Two of these parts, one on each side of a knee servo, form a crank in a humanoid's leg. Datum: the servo's axis, y toward the crank's far pivot, x backward.

- Far pivot at (0, 90): a flanged ball bearing, 10 mm outside, 3 mm wide, flange 0.6 mm.
- Servo: M2 threads at x ±13.5, y 5 and 26.5. Its 22 mm horn turns at the datum. Its tail ends at y 30, a hood on it, 18 mm wide, at y 35, and a plug at x −4.25, 7 mm wide, reaches y 38.
- A 1 mm cradle lies between part and servo, its front 18 mm ahead of the axis. Its cheeks reach y 48. From the cradle out to the next moving part there is 5 mm.
- At full fold another crank comes to 17.5 mm behind the line from axis to pivot.

The pair's two bearings must line up within 0.05 mm. A servo stall of 6.6 N m puts 73 N on the pivots. Eighty a year.

Alignment decides this part, not strength. M2 screws in 2.2 mm holes would let the bearing end wander 0.4 mm. I add two holes reamed to 2.99 mm for 3 mm dowels that run through both plates. They stand at (3.5, 37.5) and (−13, 43), beyond the servo's tail and on either side of its plug. The dowels pass the cradle's cheeks through 3.4 mm holes. The dowel holes and the 9.99 mm bearing seat are reamed with the pair clamped as one stack.

The plate is flat 6061-T6, laser-cut, 2 mm thick. With screw heads of 1.6 mm it uses 3.6 of the 5 mm; a 3 mm plate would leave only 0.4.

It starts at y 2 and is cut round the horn with 0.5 mm of clearance. The rear edge lies at x 16.5 beside the servo, inside the other crank's 17.5 mm, then draws in to x 5. That leaves a waist 23 mm wide. Half of 73 N gives about 10 MPa at the dowel hole beside it.

The model, in build123d:

```python
"""Front link. The driven crank. Origin on the knee axis, y toward its pivot."""

from math import acos, atan2, cos, degrees, hypot, radians, sin
from build123d import *

SHEET = 2
M2_CLEAR = 2.2
EDGE_BREAK = 0.3
BIG_TAIL = 30
BIG_FACE_HOLES = [(x, y) for x in (-13.5, 13.5) for y in (-5, -26.5)]
BIG_HORN_D = 22
HORN_GAP = 0.5
CRANK = 90
PIVOT_BOSS = 7.5
LINK_FRONT, LINK_BACK, LINK_START, LINK_WAIST = 18, 16.5, 2, 5
DOWEL_D, LINK_DOWELS = 3, [(3.5, 37.5), (-13, 43)]  # ISO 2338 m6, ordered to length; they cross behind the cradle's front, beyond the servo's tail
DOWEL_SEAT = DOWEL_D - 0.01
BEARING_D = 10
BEARING_SEAT = BEARING_D - 0.01
HIGH = (Align.CENTER, Align.CENTER, Align.MAX)


def belt(*wheels):
    """The outline of a belt laid anticlockwise round circles (x, y, r); a negative r presses in from outside."""
    normals = []
    for (x0, y0, r0), (x1, y1, r1) in zip(wheels, wheels[1:] + wheels[:1]):
        normals.append(degrees(atan2(y1 - y0, x1 - x0) - acos((r0 - r1) / hypot(x1 - x0, y1 - y0))))
    rim = lambda wheel, angle: (wheel[0] + wheel[2] * cos(radians(angle)), wheel[1] + wheel[2] * sin(radians(angle)))
    with BuildSketch() as sketch:
        with BuildLine():
            for k, wheel in enumerate(wheels):
                come, leave = normals[k - 1], normals[k]
                sweep = (leave - come) % 360 - 360 * (wheel[2] < 0)
                if wheel[2]:
                    ThreePointArc(rim(wheel, come), rim(wheel, come + sweep / 2), rim(wheel, leave))
                Line(rim(wheel, leave), rim(wheels[(k + 1) % len(wheels)], leave))
        make_face()
    return sketch.sketch


def holes(diameter, points, on=Plane.XY, depth=None):
    """Holes square to a plane: right through, or to a depth behind it."""
    with Locations(on), Locations(*points):
        Hole(diameter / 2) if depth is None else Cylinder(diameter / 2, depth, align=HIGH, mode=Mode.SUBTRACT)


def bearing_seats(link, points, *faces):
    """Seats through a link, with a lead-in on each face (0 or -1, along z) from which a bearing may go in."""
    holes(BEARING_SEAT, points)
    rims = link.edges(Select.LAST).filter_by(GeomType.CIRCLE).group_by(Axis.Z)
    chamfer([rim for face in faces for rim in rims[face]], EDGE_BREAK)


with BuildPart() as part:
    with BuildSketch():
        add(belt((2 - LINK_FRONT, LINK_START + 2, 2), (LINK_BACK - 2, LINK_START + 2, 2), (LINK_BACK - 5, BIG_TAIL - 1, 5), (LINK_WAIST + 12, 50, -12),
                 (LINK_WAIST + 12, 72, -12), (0, CRANK, PIVOT_BOSS), (12 - LINK_FRONT, 66, 12)))
        Circle(BIG_HORN_D / 2 + HORN_GAP, mode=Mode.SUBTRACT)
    extrude(amount=SHEET / 2, both=True)
    holes(M2_CLEAR, [(x, -y) for x, y in BIG_FACE_HOLES])
    holes(DOWEL_SEAT, LINK_DOWELS)
    bearing_seats(part, [(0, CRANK)], 0, -1)

result = part.part
```
